All water in a steam chamber has to leave through one fitting in the middle of its floor. The floor is 4 mm thick 304 stainless steel, flat there, with an 18.4 mm hole. Nothing may stand above its inner face, or water stays behind.

Below, a steam hose is screwed on. It has a G1/2 swivel nut, 10 mm deep, with a flat fibre seal and a 10 mm bore. The joint at the floor has to be made from underneath and stay tight at 2.2 bar and 134 °C, through daily heating and regular descaling with acid. The hose will be taken off for cleaning now and then. We need 1,500 a year.

The fitting is turned from 304 bar, the floor's own metal, so it can be welded in and descaled with it.

An 18 mm spigot stands in the floor's hole with 0.2 mm of room all round and ends level with the inner face. It runs on down to the thread, 16 mm in all, and only there does the body step out to 20.96 mm, the size of a G1/2 thread.

A shoulder against the underside would set the height by itself and give the weld a corner to run in. But it would cover the gap round the spigot, so no weld from underneath could reach it. The gap would stay open to the chamber, 0.2 mm wide and 4 mm deep, where water and descaling acid stay behind and can eat into the steel beside the weld.

Without a shoulder, the weld is run from underneath right through to the inner face, with argon on the chamber side, while the floor is still a loose dish. For this the floor's designer is asked to bevel the hole from below, at 45° and 3 mm deep. That leaves a 1 mm land at the inner face and opens the hole to 24.4 mm at the underside. A jig sets the height in a shoulder's place, and any bead that stands above the inner face is ground flush.

The 10 mm bore matches the hose and leaves 4 mm of wall at the spigot. The body reaches 28 mm below the inner face. Its last 12 mm are threaded, enough for the 10 mm nut. Another 12 mm stay plain between thread and floor, which keeps the weld away from the thread. The flat lower end is the seat for the fibre seal, and its edge is chamfered 1.3 mm to start the nut.

The model, in build123d:

```python
"""Drain outlet."""

from build123d import *

G12 = 20.96
SPIGOT_D = 18
OUTLET_L = 28
OUTLET_THREAD = 12  # the spigot runs down to it, so that the weld can reach the inner face
DRAIN_BORE = 10
OUTLET = [(G12 / 2 - 1.3, -OUTLET_L), (G12 / 2, 1.3 - OUTLET_L), (G12 / 2, OUTLET_THREAD - OUTLET_L), (SPIGOT_D / 2, OUTLET_THREAD - OUTLET_L), (SPIGOT_D / 2, 0)]
profile = [(DRAIN_BORE / 2, -OUTLET_L), *OUTLET, (DRAIN_BORE / 2, 0)]

with BuildPart() as body:
    with BuildSketch(Plane.XZ):
        Polygon(*profile, align=None)
    revolve(axis=Axis.Z)

result = body.part
```
